- Lets four tool heads be pinned by hand at chosen places along a beam, each within 10 mm of where it is wanted.
- Datum: the strip's middle.
- Pins: 6 mm. Two heads have theirs 13 above the middle line, the two mirrored ones 13 below.
- Pins are used from -970 to 710 now; other products may need up to 1000 either way.
- Each head's anchor slides along the strip and hooks behind both long edges; its lips leave 40 between them and reach 6 behind the strip.
- The strip stands on five pads, end to end, each 416 long, 16 high and 8 thick.
- Load: 188 N along the strip from each pin, reversing at every stroke.
- Wood dust; no lubrication.
- Three a year.

Two rows of holes at 20 mm pitch put every head within 10 mm of any wanted place. There are two rows because the mirrored heads carry their pins lower. Each row has 104 holes, which reach ±1030 mm in a strip 2080 mm long, the length of the five pads.

The strip is bright-drawn S235 flat, 50 x 6 mm. As drawn it is straight and true enough for the anchors to slide on, so it needs no machining beyond sawing and drilling. A width of 50 mm gives the lips 5 mm to hook behind on each edge. A pin bears with 188 / (6 x 6) = 5 N/mm², so the holes need no hardening. They are 6.5 mm, so that a pin drops in despite dust; the head then has 0.5 mm of play.

Ten countersunk M5 screws, two to a pad, lie on the middle line between the rows. Their heads are flush, and the anchors slide over them.

CAD program (CadQuery, mm):

```python
"""Index strip."""

import cadquery as cq

STRIP = (2080, 6, 50)
STRIP_SPACER = (8, 16, 416)
INDEX_PITCH, INDEX_ROW, INDEX_HOLE = 20, 13, 6.5
STRIP_SCREWS = [STRIP_SPACER[2] / 2 * (k - 4.5) for k in range(10)]
CLEAR = {4: 4.5, 5: 5.5, 6: 6.6, 8: 9, 10: 11, 12: 13.5, 16: 18}
SINK = {5: 11.2, 6: 13.4}  # ISO 10642

length, t, width = STRIP
front = cq.Workplane("XZ", origin=(0, -t / 2, 0))

strip = (
    cq.Workplane("XY")
    .box(*STRIP)
    .copyWorkplane(front)
    .rarray(INDEX_PITCH, 2 * INDEX_ROW, length // INDEX_PITCH, 2)
    .hole(INDEX_HOLE)
    .copyWorkplane(front)
    .pushPoints([(x, 0) for x in STRIP_SCREWS])
    .cskHole(CLEAR[5], SINK[5], 90)
)

result = strip
```
